The camera on a crop-spraying drone sits in an open-backed ASA cup that is bolted to a wall, but the wall ends 13 mm above the lens axis and the cup reaches 20 mm, so spray could get in behind. Something must shut the cup's back, flush with its rim, and stay there. Measured from the lens axis, the cup's outside corners are (±45, -21), (±54, -10), (±54, 8) and (±43, 20) mm, its wall is 2 mm at the rim, from which the inside narrows by 0.086 mm a side for each millimetre of depth, and its inner corners have a 1 mm radius; two bolt bosses, 9.2 mm across at the rim, stand at (±18, -3), and a cable grommet with a flange 17 mm across and 2 mm thick lies on the axis. Yearly need: 3,000.

This is a flat closure with no load, so a plate cut from sheet is enough. I use ASA, the cup's own plastic, because one cement then bonds both sides and they expand alike. At 1.5 mm the sheet can be cut on a steel-rule die, outline and holes in one stroke.

The outline follows the inside of the cup with 0.3 mm all round for cement at the rim, and its corners have the cup's 1 mm radius. The cup narrows by 0.13 mm a side over the plate's thickness, so 0.17 mm is left at the inner face. With 0.15 mm at the rim only 0.02 mm would be left there: a plate cut just 0.2 mm too wide would jam with 0.9 mm standing out of the rim, and hold the cup off the wall. The wider gap would let the plate sink 2 mm into the cup, so it is cemented lying on a flat polyethylene block, with the cup pressed down over it until the rim meets the block; a hole in the block takes the camera's cable. Two 9.8 mm holes pass the bolt bosses with 0.3 mm to spare on the radius. Holes of 9.4 mm would leave about 0.1 mm, and if cut 0.2 mm too small, or set as much too far apart, would catch on the bosses. The middle hole is 18 mm, so the grommet's flange lies in it and the plate can still sit flat against the wall. Between that hole and each boss hole 4.3 mm of sheet remains, enough to handle the plate without breaking it.

The part in build123d (millimetres):

```python
"""Camera back. Cemented into the housing's rim, which stands higher than the hub's wall."""

from build123d import *

RIB_ROUND = 1
CAMERA_GROMMET_HOLE = 12
CAMERA_Z = 10
CAMERA_WALL = 2
CAMERA_SCREW = (18, 7)
CAMERA_BOSS_D = 9.8
CAMERA_BACK_T = 1.5
CUT = Mode.SUBTRACT
Z = Vector(0, 0, 1)


def inset(points, by):
    """An anticlockwise polygon with its edges moved inward, all alike or each by its own size."""
    by = by if isinstance(by, (list, tuple)) else [by] * len(points)
    lines = []
    for a, b, move in zip(points, [*points[1:], points[0]], by):
        inward = Z.cross(Vector(b) - Vector(a)).normalized()
        lines.append((inward, inward.dot(Vector(a)) + move))
    return [((c * n.Y - d * m.Y) / m.cross(n).Z, (d * m.X - c * n.X) / m.cross(n).Z) for (m, c), (n, d) in zip([lines[-1], *lines], lines)]


def both_sides(half):
    """A polygon from its +x half, which is listed toward +y."""
    return [*half, *[(-x, y) for x, y in reversed(half)]]


CAMERA_OUTLINE = both_sides([(45, -21), (54, -10), (54, 8), (43, 20)])

with BuildPart() as back:
    with BuildSketch() as plan:
        Polygon(*inset(CAMERA_OUTLINE, CAMERA_WALL + 0.3), align=None)  # the housing narrows by 0.13 over the plate's thickness
        fillet(plan.vertices(), RIB_ROUND)
        Circle(CAMERA_GROMMET_HOLE / 2 + 3, mode=CUT)
        with Locations(*[(side * CAMERA_SCREW[0], CAMERA_SCREW[1] - CAMERA_Z) for side in (1, -1)]):
            Circle(CAMERA_BOSS_D / 2, mode=CUT)  # the bosses are 0.6 narrower at the rim
    extrude(amount=CAMERA_BACK_T)

result = back.part
```
